The cap closes the electrical end of a vacuum gauge head and carries its cable receptacle. Heights are from the body's shoulder, on which the cap stands.

The shoulder is 27.4 mm across, with a spigot 24 mm across and 10 high. Two M3 set screws at 7.5, on opposite sides, stand out of the spigot to 14.5 mm from the axis. A 23.5 mm board lies on top, up to 11.

The receptacle comes from inside: a 21 x 1.5 flange, an M18 boss and two opposite tabs, 2.5 wide, reaching 9.7 from the axis. Its nut suits a 2.5 mm panel. The panel's underside must be 19 or higher, for the wiring. A 31 mm sleeve ends just below the shoulder.

The cable can pull 120 N any way, 8 mm above the cap; at the worst slant this puts about 175 N on one screw. No gap may admit a 1 mm wire. Baked at 90 °C; 35 mm across at most. 2,000 a year.

A keyed roof hole and two side holes would mean milling every machined cap, so at 2,000 a year it is moulded. PBT with 30% glass stands the bake and the screws' pressure.

The mould parts at the rim, with 0.6° of draft and a side core for each screw hole. These holes are 3.3 mm, so the gap round a screw stays under 1 mm. About 2.4 mm of each screw stands in the wall: 175 / (2.4 × 3) = 24 MPa.

Draft and moulding tolerance rule out a close bore. It is 24.2 mm at the spigot's top, and three small ribs there press 0.05 mm into the spigot to take up the play.

The roof is 2.5 mm, as the nut wants, with its underside at 19.5. Its 18.2 mm hole has two slots for the receptacle's tabs, so the plug can't turn it. The walls are about 3 mm, and the rim, at 30.8 mm, stays inside the sleeve's outline.

The model, in build123d:

```python
"""Cap."""

from math import radians, tan
from build123d import *

DRAFT = 0.6
MOULD_PLAY = 0.2
SPIGOT_D, SPIGOT_L = 24, 10  # carries the cap
SET_SCREW_L = 8
CAP_D, CAP_H, SKIRT_D, SKIRT_H = 30, 22, 30.8, 6
CAP_TOP_D, CAP_BEVEL_H = 25, 1.3
CAP_SCREW_H, CAP_HOLE = 7.5, 3.3
ROOF_T, CEILING_R = 2.5, 1
RIBS, RIB_R, RIB_PRESS = 3, 0.4, 0.1  # crush ribs take up the play at the spigot's top
BOSS_D = 18
TAB_W = 2.5
TAB_R = 9.7
UP = (Align.CENTER, Align.CENTER, Align.MIN)
SLOPE = tan(radians(DRAFT))


def half_section(*corners):
    """The face to revolve about Z, from (diameter, height) corners."""
    with BuildSketch(Plane.XZ) as section:
        Polygon(*[(d / 2, z) for d, z in corners], align=None)
    return section.sketch


def rims(builder, *places):
    """The circular edges at the given (diameter, height) places."""
    return [e for e in builder.edges().filter_by(GeomType.CIRCLE)
            if any(abs(2 * e.radius - d) + abs(e.arc_center.Z - z) < 0.001 for d, z in places)]


def side_planes(distance, height):
    """Two opposite planes that face outward along X."""
    return [Plane((side * distance, 0, height), z_dir=(side, 0, 0)) for side in (1, -1)]


ceiling, shoulder, bore = CAP_H - ROOF_T, CAP_H - CAP_BEVEL_H, SPIGOT_D + MOULD_PLAY
ceiling_d = bore - 2 * SLOPE * (ceiling - SPIGOT_L)
with BuildPart() as cap:
    revolve(half_section(
        (bore + 2 * SLOPE * SPIGOT_L, 0), (SKIRT_D, 0), (CAP_D, SKIRT_H),
        (CAP_D - 2 * SLOPE * (shoulder - SKIRT_H), shoulder), (CAP_TOP_D, CAP_H), (0, CAP_H),
        (0, ceiling), (ceiling_d, ceiling)), Axis.Z)
    fillet(rims(cap, (ceiling_d, ceiling)), CEILING_R)
    with PolarLocations((SPIGOT_D - RIB_PRESS) / 2 + RIB_R, RIBS, 90):
        Cone(RIB_R - SLOPE * SPIGOT_L, RIB_R + SLOPE * (ceiling - SPIGOT_L), ceiling, align=UP)
    # Keyed hole for the connector
    with BuildSketch(Plane.XY.offset(ceiling)):
        Circle((BOSS_D + MOULD_PLAY) / 2)
        Rectangle(TAB_W + MOULD_PLAY, 2 * TAB_R + MOULD_PLAY)
    extrude(amount=ROOF_T, mode=Mode.SUBTRACT)
    # The set screws stand in these holes as pins
    with Locations(*side_planes(CAP_D / 2, CAP_SCREW_H)):
        Hole(CAP_HOLE / 2, SET_SCREW_L)

result = cap.part
```
